An 8.2 kg battery pack with a flat top and bottom, 188 by 296 mm, lies in the hull of a tracked robot between a floor plate and a tray. On each of these two faces there is a gap of 2 mm. We need something to fill it, so that the pack neither rattles on stairs nor rubs through its plastic case, and so that differences in the pack's height are taken up. The place is dry but may sweat. The tray is 3 mm aluminium sheet on four posts near its corners, 176 by 312 mm apart, and the tips of its boards' screws stand 0.4 mm out of its underside. One goes below and one above, 60 a year in all.

A soft layer that is thicker than its gap does all of this without straps or brackets. I choose closed-cell foam, which does not soak up condensation. It is 3 mm thick when free and would be squeezed by a third to fill 2 mm. Even a soft grade takes some 20 kPa for that, 900 N on the whole pad, and the tray cannot give it: over the 312 mm between its posts it bows up 1 mm for every 75 N. So it bows by nearly 2 mm, the upper pad is almost slack in the middle, and some 150 N are left to press on the pack. That is still nearly twice its weight, and with a pack 0.5 mm low it is 110 N. The foam must be a soft grade, since a harder one only bends the tray and its boards more.

Under that push and the pack's weight the lower pad gives only 0.25 mm, so the pack sits 0.75 mm above the middle of its room. Beside the posts, where the tray does not bow, 1.25 mm is left over the pack, and the screw tips there are only some 0.85 mm off the case; with a pack 0.5 mm high it is 0.4 mm. Some of these tips lie beyond the pad's edge, over bare plastic. The boards' screws must therefore get a 0.5 mm washer under each head, which draws the tips 0.1 mm into the tray and leaves them 2.9 mm of thread.

The pad is 170 by 270 mm. It ends 9 mm inside the pack's long edges and 13 mm inside its ends, so a pad that is stuck on slightly askew does not hang out. On the lower pad the weight and the tray's push spread to 230 N / 0.046 m², 5 kPa on average.

It is a plain rectangle with 8 mm corners, cut from sheet by laser, and the same piece serves above and below.

CAD program (OpenSCAD, mm):

```openscad
// Battery pad.

$fn = 96;

width = 170;
height = 270;
corner_radius = 8;
z0 = -1.5;
z1 = 1.5;

module centred(w, h, r = 0) {
    offset(r = r)
        square([w - 2 * r, h - 2 * r], center = true);
}

module pad(z0, z1) {
    translate([0, 0, z0])
        linear_extrude(height = z1 - z0)
            children();
}

pad(z0, z1)
    centred(width, height, corner_radius);
```
